- Closes the openings of a mower's cutting deck against thrown stones, yet gives way to grass and clippings.
- Datum: a row of M6 bolts, in pairs 60 mm apart, the pairs repeating every 119 mm.
- Front: five side by side close an opening 591 mm wide. The cutting plane is 104 mm below the bolts, and the ground at the lowest cut is 134 mm below.
- Behind the front row, a 16 mm bar lies 84 mm below the bolts. The blade's tips pass 30 mm behind its centre.
- Rear: three hang outside windows 100 mm wide, from 28 to 94 mm below the bolts.
- A steel strip 26 mm high clamps each row.
- Stones leave the blade at up to 94 m/s. Sun, rain and petrol-engine heat.
- One shape for all places; 3,200 a year.

One outline has to serve both rows, so the front sets the length and the rear only has to be covered.

- The flap ends 114 mm below the bolts: 10 mm under the cutting plane, and still 20 mm off the ground at the lowest cut.
- Only 30 mm hangs below the bar's centre. Even folded back under the bar, it cannot reach the blade.
- Width is 116 mm on the 119 mm pitch. The 3 mm gap lets each flap swing alone, so one tuft does not lift the whole row. At the rear it overlaps each window by 8 mm a side.
- It rises 14 mm above the bolts, so the clamping strip grips its full height.

The material is 5 mm EPDM, which stands sun and rain and bends without cracking. That it stops stones is not yet shown: at 94 m/s a 20 g stone carries 88 J, and the flap is free at its foot. Before flaps are ordered for series, a deck with both rows fitted must pass a thrown-object test for mowers. A steel-rule die costs little and cuts outline, 4 mm corners and both 6.6 mm holes in one stroke.

The model, in build123d:

```python
"""Flap."""

from math import asin, atan2, cos, dist, pi, sin
from build123d import *

SIDES = (-1, 1)  # left, right
CUT = Mode.SUBTRACT
FLAP_PITCH = 119
FLAP_H = 128
FLAP_T = 5
FLAP_HOLES = 60


def tangents(circles):
    """The direction of the straight from each circle (x, y, r) to the next."""
    return [atan2(b[1] - a[1], b[0] - a[0]) + asin((a[2] - b[2]) / dist(a[:2], b[:2])) for a, b in zip(circles, [*circles[1:], circles[0]])]


def on_circle(circle, heading):
    return (circle[0] + circle[2] * sin(heading), circle[1] - circle[2] * cos(heading))


def sweep_angle(circle, before, after):
    return (after - before) % (2 * pi) if circle[2] > 0 else -((before - after) % (2 * pi))


def wrap(*circles):
    """The face inside a band drawn anticlockwise round circles (x, y, r); r < 0 is a hollow, r = 0 a corner."""
    heads, edges = tangents(circles), []
    for k, circle in enumerate(circles):
        before, after = heads[k - 1], heads[k]
        if circle[2]:
            middle = before + sweep_angle(circle, before, after) / 2
            edges.append(Edge.make_three_point_arc(*(on_circle(circle, h) for h in (before, middle, after))))
        edges.append(Edge.make_line(on_circle(circle, after), on_circle(circles[(k + 1) % len(circles)], after)))
    return Face(Wire(edges))


def corner_circle(a, b, c, r):
    """The circle of radius r in the corner at b; its radius is negative where the way turns right."""
    into, out = atan2(b[1] - a[1], b[0] - a[0]), atan2(c[1] - b[1], c[0] - b[0])
    turn = (out - into + pi) % (2 * pi) - pi
    way, reach = (1 if turn > 0 else -1), r / cos(turn / 2)
    return (b[0] - way * reach * sin(into + turn / 2), b[1] + way * reach * cos(into + turn / 2), way * r)


def outline(*corners):
    """A polygon of corners (x, y) or (x, y, radius)."""
    pairs = list(zip(corners, [*corners[1:], corners[0]]))
    if sum(a[0] * b[1] - a[1] * b[0] for a, b in pairs) < 0:
        corners = corners[::-1]
    return wrap(*(corner_circle(corners[k - 1], p, corners[(k + 1) % len(corners)], p[2] if len(p) > 2 else 0) for k, p in enumerate(corners)))


def rounded(x0, x1, y0, y1, r=0):
    return outline((x0, y0, r), (x1, y0, r), (x1, y1, r), (x0, y1, r))


def flat_plate(shape, t, holes=()):
    """A plate on z = 0 with holes (x, y, d)."""
    with BuildPart() as p:
        with BuildSketch():
            add(shape)
            for x, y, d in holes:
                with Locations((x, y)):
                    Circle(d / 2, mode=CUT)
        extrude(amount=t)
    return p.part


w = FLAP_PITCH / 2 - 1.5

result = flat_plate(rounded(-w, w, 14 - FLAP_H, 14, 4), FLAP_T, [(s * FLAP_HOLES / 2, 0, 6.6) for s in SIDES])
```
